Two uprights at the rear of a field sprayer hold its nozzles above the crop. Each also carries a pump. Heights are from the top of the steel foot that the upright is fixed to.

- Nozzle head: seated at 436 mm, with a round spigot 11.6 mm across that reaches 25 mm down, held by an M4 cross bolt 13 mm below the seat.
- Crossbar to the other upright: two M4 bolts, crosswise to the machine, at 398 and 408 mm.
- Pump bracket: 2 mm steel, joined for good to the outer face between 5 and 146 mm; the pump weighs about 0.4 kg.
- A branch may catch the nozzle, 509 mm up, with 50 N from any side. Nothing may stay bent.
- Outdoors, wetted by spray.

200 a year are needed.

A snag of 50 N at 509 mm bends the foot with 25.5 N m, and this decides the section. Square tube of 15 × 15 × 1.5 mm has a modulus of 238 mm³ across its diagonal, the weakest direction, so the stress is 107 MPa, against a yield of 355 for S355. The tip gives about 4.5 mm and springs back. The same tube in aluminium would give three times as much and couldn't be welded to the steel foot and bracket.

Square tube offers flat faces to bracket and crossbar. Its inside is 12 mm, which leaves the nozzle head's 11.6 mm spigot 0.2 mm on each side. The weld seam inside stock tube can stand higher than that, so it is filed flush over the top 26 mm, until the spigot drops in.

The tube is sawn to 436 mm. Three 4.5 mm holes go through both side walls in a drill jig, at 398, 408 and 423 mm. The upper crossbar bolt passes just below the spigot's end at 411 mm. Foot and bracket are welded on before the powder coat, so that the welds are covered too. The powder doesn't reach far into the tube, though, and spray that creeps in past the bolts would rust it from inside, first at the foot, where it is bent hardest. So cavity wax is sprayed in after the coat, before the nozzle head closes the top, with a lance that reaches down to the foot. The surplus drains through the vent hole in the foot before the upright is screwed on.

The part in CadQuery (millimetres):

```python
"""Mast."""

import cadquery as cq

CLEARANCE = {3: 3.4, 4: 4.5, 5: 5.5, 6: 6.6}
HULL_TOP = 174
MAST_SIZE = 15
MAST_WALL, MAST_CORNER, MAST_LENGTH = 1.5, 2, 436
FOOT_THICKNESS = 5
MAST_Z = HULL_TOP + FOOT_THICKNESS
CROSSBAR_Z = 567
CROSSBAR_BOLTS = (10, 20)
HEAD_BOLT = -13
MAST_HOLES = [MAST_LENGTH + HEAD_BOLT] + [CROSSBAR_Z + z - MAST_Z for z in CROSSBAR_BOLTS]

# Drawn without the stock tube's inner weld seam, which is filed flush over the top 26 mm for the nozzle head's spigot
# Cavity wax is sprayed in down to the foot, after the powder coat and before the nozzle head goes on
bore = (
    cq.Workplane("XY")
    .rect(MAST_SIZE - 2 * MAST_WALL, MAST_SIZE - 2 * MAST_WALL)
    .extrude(MAST_LENGTH)
    .edges("|Z")
    .fillet(MAST_CORNER - MAST_WALL)
)
holes = (
    cq.Workplane("XZ")
    .pushPoints([(0, z) for z in MAST_HOLES])
    .circle(CLEARANCE[4] / 2)
    .extrude(MAST_SIZE, both=True)
)
mast = (
    cq.Workplane("XY")
    .rect(MAST_SIZE, MAST_SIZE)
    .extrude(MAST_LENGTH)
    .edges("|Z")
    .fillet(MAST_CORNER)
    .cut(bore)
    .cut(holes)
)

result = mast
```
